- The left outer wall of a mobile robot's lower body; it joins the front and rear skin and takes knocks from trolleys.
- Datum: floor under the body's middle; x left, y rearward. Outer face x = 180, from y = −270 to 270, top edge z = 363.
- Chassis flange: top z = 110, out to x = 176, M4 screws from below at x = 168, y = −238, −130, 116 and 248. Caster pads on it reach x = 159.
- Tyre: Ø140 x 52, centre x = 137, y = −7, z = 70, moving 10 up and down.
- Scanner view: keep z = 212 to 262 open ahead of y = −25.
- A rounded nose replaces the wall below z = 212 ahead of y = −250.
- Front and rear skins fit between the side walls, reaching x = 178.8.
- Two shelf brackets inside, at y = −110 and 160, z = 271, each bring up to 350 N vertically.
- Wiped with disinfectant. 400 a year.

One sheet with one bend covers the wall and its foot. I use 1.2 mm DC01, laser-cut, so the scanner slot and nose cut-out cost no tooling. It is welded into the shell and powder coated afterwards.

The foot turns in 20 mm at z = 110 and rests on the chassis flange. It ends at x = 160, 1 mm short of the caster pads. Four 5.4 mm holes take pressed M4 nuts, so no screw shows outside.

Beside the tyre the foot is cut back to x = 168 over 160 mm. That leaves 5 mm to the tyre's side and a 12 mm strip to keep the lower edge stiff.

The scanner slot runs out at the front. It leaves two tongues about 100 mm high, which depend on the welded front skins for stiffness. A small relief at the rear lower corner lets the rear skin pass the foot.

The model, in FreeCAD:

```python
"""Left panel."""

import FreeCAD as App
import Part
from FreeCAD import Vector
import math

SKIN_T = 1.2
FRAME_T = 3
CLINCH = {3: (4.2, 6.3, 1.5), 4: (5.4, 7.9, 2), 5: (6.4, 8.7, 2), 6: (8.7, 11, 4)}  # nut: hole, body, height
HALF_W, HALF_L = 180, 270
INNER_Y = HALF_L - SKIN_T
SKIRT_Z = 110
SEAM_Z = 363
SLOT_Z0 = 212
SLOT_Z1 = 262
SLOT_END_Y = -25
NOSE_R = 20
SHELL_SCREW_X, SHELL_SCREW_YS = 168, (-238, -130, 116, 248)
AXLE_Y = -7
TYRE_D = 140
TYRE_W = 52
WHEEL_X = 137


def folded(t, x0, x1, z0, z1):
    """The section of a sheet folded up at x1, z0, drawn at y = -HALF_L. The bend's inside radius is t."""
    def point(x, z):
        return Vector(x, -HALF_L, z)

    cx, cz = x1 - 2 * t, z0 + 2 * t  # centre of the bend
    k = math.sqrt(0.5)
    edges = [
        Part.LineSegment(point(x0, z0), point(cx, z0)),
        Part.Arc(point(cx, z0), point(cx + 2 * t * k, cz - 2 * t * k), point(x1, cz)),
        Part.LineSegment(point(x1, cz), point(x1, z1)),
        Part.LineSegment(point(x1, z1), point(x1 - t, z1)),
        Part.LineSegment(point(x1 - t, z1), point(x1 - t, cz)),
        Part.Arc(point(x1 - t, cz), point(cx + t * k, cz - t * k), point(cx, z0 + t)),
        Part.LineSegment(point(cx, z0 + t), point(x0, z0 + t)),
        Part.LineSegment(point(x0, z0 + t), point(x0, z0)),
    ]
    return Part.Face(Part.Wire([e.toShape() for e in edges]))


def holes(z, places, d, reach=FRAME_T + 1):
    """Round holes at places on the level z, reaching to both sides of it."""
    return [Part.makeCylinder(d / 2, 2 * reach, Vector(x, y, z - reach)) for x, y in places]


def window(z, x, y, width, height, radius, reach=FRAME_T + 1):
    """A window with round corners, like holes."""
    box = Part.makeBox(width, height, 2 * reach, Vector(x - width / 2, y - height / 2, z - reach))
    corners = [e for e in box.Edges if abs(e.Vertexes[0].Z - e.Vertexes[1].Z) > reach]
    return box.makeFillet(radius, corners)


def block(xs, ys, zs):
    """A block between two x, two y and two z."""
    return Part.makeBox(xs[1] - xs[0], ys[1] - ys[0], zs[1] - zs[0], Vector(xs[0], ys[0], zs[0]))


panel = folded(SKIN_T, 160, HALF_W, SKIRT_Z, SEAM_Z).extrude(Vector(0, 2 * HALF_L, 0))
# the blocks reach 1 mm past the outside of the panel
panel = panel.cut([
    block((0, HALF_W + 1), (-HALF_L - 1, SLOT_END_Y), (SLOT_Z0, SLOT_Z1)),
    block((0, HALF_W + 1), (-HALF_L - 1, NOSE_R - HALF_L), (0, SLOT_Z0)),
    block((0, HALF_W + 1), (INNER_Y - 0.3, HALF_L + 1), (0, SKIRT_Z + 4)),  # corner relief
    window(SKIRT_Z, WHEEL_X, AXLE_Y, TYRE_W + 10, TYRE_D + 20, 3),  # room for the tyre
    *holes(SKIRT_Z, [(SHELL_SCREW_X, y) for y in SHELL_SCREW_YS], CLINCH[4][0]),
])

result = panel.removeSplitter()
Part.show(result)
```
